A floor scrubber doses detergent with a small pump that stands in a window of a steel tray under the machine. This part carries the pump and closes the window's underside, so that a mechanic can take both out from below.

Datum: centre of the window, x across, y forward.
- Window: 88 mm in x, 92 mm in y.
- Tray: 4 mm thick, with M5 threads at x ±51, y ±30.
- Pump foot: 80 × 30 × 3 mm, with 4.5 mm holes at x ±34, y +10. The pump stands upward through the window.
- A frame rail begins 95 mm to one side.
- Load: pump of 0.16 kg, with jolts of 5 g, so about 8 N.
- Splashes of water and detergent.
- The pump is fixed on the bench, and nobody can reach above the tray.
- 500 a year.

The load is only 8 N, so access and threads decide this part. It is a flat plate, laser cut from 4 mm S235 and coated, with no bends and no tool.

It measures 116 × 92 mm. That laps the tray by 14 mm on the left and right, where the tray's threads are, and matches the window's length fore and aft. Four 5.5 mm holes at ±51 and ±30 take M5 screws from below, each 7 mm from the plate's side edge.

The pump's screws go in from above on the bench, so the plate itself is tapped M4 at ±34, +10. At 4 mm thick it gives nearly six turns of M4 thread, and no loose nuts are needed. The threads are cut on a drill jig after the laser. Corners are rounded to 6 mm.

The model, in CadQuery:

```python
"""Doser plate. x and y count from the machine's origin, so the centre of the window lies at (150, 230); z is up from the plate's underside."""

import cadquery as cq

TRAY_Y = (58, 335)
TRAY_T = 4
DOSER_AT = (150, 240)
PUMP_WINDOWS, PUMP_LAP = [(-214, -43, 200, TRAY_Y[1]), (106, 194, 184, 276)], 14
CLEAR = {3: 3.4, 4: 4.5, 5: 5.5, 6: 6.6, 8: 9, 10: 11}  # clearance holes, ISO 273 medium


FOOT_BOLTS = [(-34, 0), (34, 0)]


def pump_plate_bolts(k):
    x0, x1, y0, y1 = PUMP_WINDOWS[k]
    return [(x, y) for x in (x0 - PUMP_LAP / 2, x1 + PUMP_LAP / 2) for y in (y0 + 16, y1 - 16)]


k = 1
feet = (DOSER_AT,)

x0, x1, y0, y1 = PUMP_WINDOWS[k]
plate = (
    cq.Workplane("XY", origin=(x0 - PUMP_LAP, y0, 0))
    .box(x1 - x0 + 2 * PUMP_LAP, y1 - y0, TRAY_T, centered=False)
    .edges("|Z")
    .fillet(6)
    .faces(">Z")
    .workplane(origin=(0, 0, 0))
    .pushPoints(pump_plate_bolts(k))
    .hole(CLEAR[5])
    .faces(">Z")
    .workplane(origin=(0, 0, 0))
    .pushPoints([(x + i, y + j) for x, y in feet for i, j in FOOT_BOLTS])
    .hole(4)
)

result = plate
```
